- Closes the front of a urine analyzer's tower. A hand pulls it open from below, through 95°.
- Datum: hinge axis at the door's lower edge; x right, y toward the operator, z up.
- Hinge: two 3 mm vertical pins at x = 0, y = 0, one from above and one from below.
- The cover above starts at z = 128.5. A fixed guard starts at x = 202.5, but leaves a corner free to x = 216 and z = 6, which the door must fill.
- The front runs flush with the cover above, in plan through (-9, 18), (83, 26), (178, 30) and (202, 60). The rear seam is at y = -10.
- A magnet's face at (163, 13, 10) holds it shut and needs steel to pull on.
- From x = 138 rightwards, machinery reaches forward to y = 17. From z = 119 up, the nozzle's moving tube and lead hang at x = 200.5 to 202.5 and reach forward to y = 33.5.
- Wiped with disinfectant; must not feed a fire. 500 a year.

The bowed front has to match its neighbours, and 500 a year pays for a mould, so the door is a 3 mm shell in flame-retardant ABS. It is drawn from its open back with 0.6° of draft.

Lips along the top and bottom stiffen it and carry the hinge. Their 3.3 mm holes run across the draw, so they are drilled afterwards. Toward the right the rear 27 mm of the lips is cut away for the machinery behind. At the top lip's right end that is too little: the nozzle's tube and lead would run about 1 mm into it when the nozzle is foremost. From x = 196 rightwards the top lip is therefore cut back to y = 40, which leaves them 6.5 mm in front and 4 mm at their left. Under the nose, from 173 mm right of the hinge, the bottom is open and fingers hook in there, so no handle is needed.

The magnet needs steel, and a screw head is enough. A boss ends 2.4 mm short of the magnet's face, and the head of a 2.9 mm tapping screw fills that gap. A tab 12 mm wide and 5 high fills the corner under the guard, with 2 mm spare at its end and 1 mm above.

CAD program (FreeCAD, mm):

```python
"""Service door, drawn from the machine's datum: the brief's datum lies at (-248, -107, 196), and y runs away from the operator here."""

import FreeCAD as App
import Part
from FreeCAD import Vector
import math

Y = Vector(0, 1, 0)
Z = Vector(0, 0, 1)
HALF = 257  # half the width of the main unit
TOWER_X, TOWER_SEAM = 47, -97  # right side of the tower; seam behind its front covers
GUARD_X = -46  # seam between service door and nozzle guard
EAVE_Z = 196
BELT_Z = 324
WALL, DRAFT = 3, 0.6  # of the mouldings
DOOR_PIVOT = (-248, -107)
CATCH = (-85, -120, 206)
DOOR_TAB = (12, 5)  # width and height of the service door's corner under the nozzle guard

PILOT = 2.3  # for the striker's tapping screw 2.9x9.5
SCREW_LENGTH = 9.5
STRIKER_SEAT = Vector(CATCH[0], CATCH[1] - 2.4, CATCH[2])  # its head is what the magnet holds


def rect(us, vs):
    return [(us[0], vs[0]), (us[1], vs[0]), (us[1], vs[1]), (us[0], vs[1])]


def lean(depth, draft=DRAFT):
    return depth * math.tan(math.radians(draft))


def blend(corner, end, bow, r):
    """The points of a fillet on the straight edge from corner to end, in its middle and on the bow; r is negative in an inner corner."""
    way = (end - corner).normalize()
    side = Vector(-way.y, way.x, 0)
    if side.dot(bow.Center - corner) < 0:
        side = side * -1
    start = corner + side * r - bow.Center
    b = start.dot(way)
    root = math.sqrt(b**2 - start.dot(start) + (bow.Radius - r) ** 2)
    centre = bow.Center + start + way * min(-b - root, -b + root, key=abs)
    on_edge = centre - side * r
    middle = centre + (corner - centre).normalize() * abs(r)
    on_bow = bow.Center + (centre - bow.Center).normalize() * bow.Radius
    return on_edge, middle, on_bow


def tower_plan(wall=0):
    """The bowed front of the tower and its nose round the nozzle, from the eaves up."""
    rear = TOWER_SEAM + 10
    z = 180
    rear_left = Vector(-HALF - lean(10), rear, z)
    left = Vector(-HALF + lean(28), -125, z)
    door_via = Vector(-165, -133, z)
    inner = Vector(-70, -137, z)
    nose = Vector(GUARD_X, -167, z)
    nose_via = Vector(0, -173, z)
    right = Vector(TOWER_X - lean(72), -169, z)
    rear_right = Vector(TOWER_X + lean(10), rear, z)

    door_bow = Part.Circle(left, door_via, inner)
    nose_bow = Part.Circle(nose, nose_via, right)
    a1, a2, a3 = blend(left, rear_left, door_bow, 6)
    b1, b2, b3 = blend(inner, nose, door_bow, -10)
    c1, c2, c3 = blend(nose, inner, nose_bow, 8)
    d1, d2, d3 = blend(right, rear_right, nose_bow, 27)
    outline = [
        Part.LineSegment(rear_left, a1),
        Part.Arc(a1, a2, a3),
        Part.Arc(a3, door_via, b3),
        Part.Arc(b3, b2, b1),
        Part.LineSegment(b1, c1),
        Part.Arc(c1, c2, c3),
        Part.Arc(c3, nose_via, d3),
        Part.Arc(d3, d2, d1),
        Part.LineSegment(d1, rear_right),
        Part.LineSegment(rear_right, rear_left),
    ]
    face = Part.Face(Part.Wire([curve.toShape() for curve in outline]))
    if wall:
        face = face.makeOffset2D(-wall, join=2)
    return face.extrude(Z * 360)


def forward(outline, depth=90, y=TOWER_SEAM):
    """A drafted prism from a front cover's parting toward the operator; its square corners (x, z) run counterclockwise as the operator sees them."""
    inset = lean(depth)
    base, end = [], []
    for a, b, c in zip([outline[-1], *outline[:-1]], outline, [*outline[1:], outline[0]]):
        base.append(Vector(b[0], y, b[1]))
        end.append(Vector(b[0] - math.copysign(inset, c[1] - a[1]), y - depth, b[1] + math.copysign(inset, c[0] - a[0])))
    return Part.makeLoft([Part.makePolygon([*points, points[0]]) for points in (base, end)], True, True)


def boss(seat, way, length, d=6.5):
    """A screw boss, cored down to the wall, standing in a moulding's room."""
    core = PILOT - 0.1
    tube = Part.makeCone(d / 2, d / 2 + lean(length), length, seat, way)
    return tube.cut(Part.makeCone(core / 2, core / 2 - lean(length), length, seat, way))


def service_door_skin():
    tab, step = GUARD_X + DOOR_TAB[0], EAVE_Z + DOOR_TAB[1]
    outline = [(-300, EAVE_Z), (tab, EAVE_Z), (tab, step), (GUARD_X, step), (GUARD_X, BELT_Z), (-300, BELT_Z)]
    return tower_plan().common(forward(outline))


low, high = EAVE_Z + WALL, BELT_Z - WALL
room = tower_plan(WALL).common(forward([(-300, low), (-75, low), (-75, 180), (0, 180), (0, high), (-300, high)]))  # open below its nose, for the fingers
room = room.fuse(forward(rect((-110, 0), (180, 340)), depth=27))  # room for the catch and the nozzle drive
room = room.fuse(forward(rect((-52, 0), (300, 340)), depth=50))  # and, through the top lip, for the nozzle's tube and lead
room = room.removeSplitter()
room = room.cut(boss(STRIKER_SEAT, -Y, 20))

door = service_door_skin().cut(room)
door = door.cut(Part.makeCylinder(PILOT / 2, SCREW_LENGTH + 0.6, STRIKER_SEAT, -Y))
door = door.cut(Part.makeCylinder(3.3 / 2, BELT_Z - EAVE_Z, Vector(*DOOR_PIVOT, EAVE_Z), Z))

result = door.removeSplitter()
Part.show(result)
```
